Design the piece that touches the work in a hydraulic shop press.

- It hangs under a sliding bar, a tube 40 mm high with 4 mm walls and a 32 mm hole straight through both. It is welded there.
- A jack with a flat steel base stands on top of the bar and pushes down with up to 129 kN. The thin tube must not carry this force.
- At the bed's highest setting, the bar's underside is 165 mm above the plates that hold the work. The bar can travel 185 mm.
- There, at least 85 mm must be open for the work, and at least 75 mm of travel must be left after touching the thinnest part.
- Under the nose, the plates leave a square opening with 52 mm sides, which the nose must be able to enter.
- It pushes on bearings, mandrels and bars, and gets knocked.
- 3,000 a year.

The force has to bypass the tube, so the nose has a spigot that goes up through the bar and ends level with its top. The jack then stands on solid steel. The spigot is 31.7 mm thick, to slide into the 32 mm hole, and 41 mm long before it is ground. Its top face then has at least 740 mm², so 129 kN gives at most 174 MPa. S355 carries that and still welds easily.

A spigot of 40 mm would be level only with a tube of exactly 40 mm. Such tube may be 0.5 mm higher, and the jack would then press on the tube first. The extra 1 mm lets the spigot be ground level with the bar's top after welding. Grinding into the chamfer only widens the top face: on the highest tube half the chamfer is left, which gives the 740 mm².

Below the bar the diameter steps up to 42 mm, which enters the opening between the plates with 5 mm to spare on each side. The shoulder sits against the tube and locates the nose for welding.

The travel sets the length. To leave 75 mm after touching, the nose must be at least 55 mm long; to leave 85 mm open, at most 80 mm. But the bar also meets the plates, as long after the nose as the nose is long. With a nose of 66 mm, not all the required 75 mm could be used over parts thinner than 9 mm. I choose 76 mm, which gives 89 mm open and leaves 96 mm of the bar's travel. Even over the thinnest part, 76 mm of that can be used before the bar meets the plates.

It is turned from bright bar, with 1 mm chamfers at both ends against burrs and knocks, and coated with the bar.

The model, in OpenSCAD:

```openscad
// Nose.

$fn = 96;

bar_height = 40;
nose_d = 42;
nose_length = 76;
nose_chamfer = 1;
spigot_d = 31.7;
spigot_stock = 1;  // ground level with the bar's top after welding

spigot_top = bar_height + spigot_stock;

rotate_extrude()
    polygon([
        [0, -nose_length],
        [nose_d / 2 - nose_chamfer, -nose_length],
        [nose_d / 2, -nose_length + nose_chamfer],
        [nose_d / 2, 0],
        [spigot_d / 2, 0],
        [spigot_d / 2, spigot_top - nose_chamfer],
        [spigot_d / 2 - nose_chamfer, spigot_top],
        [0, spigot_top]
    ]);
```
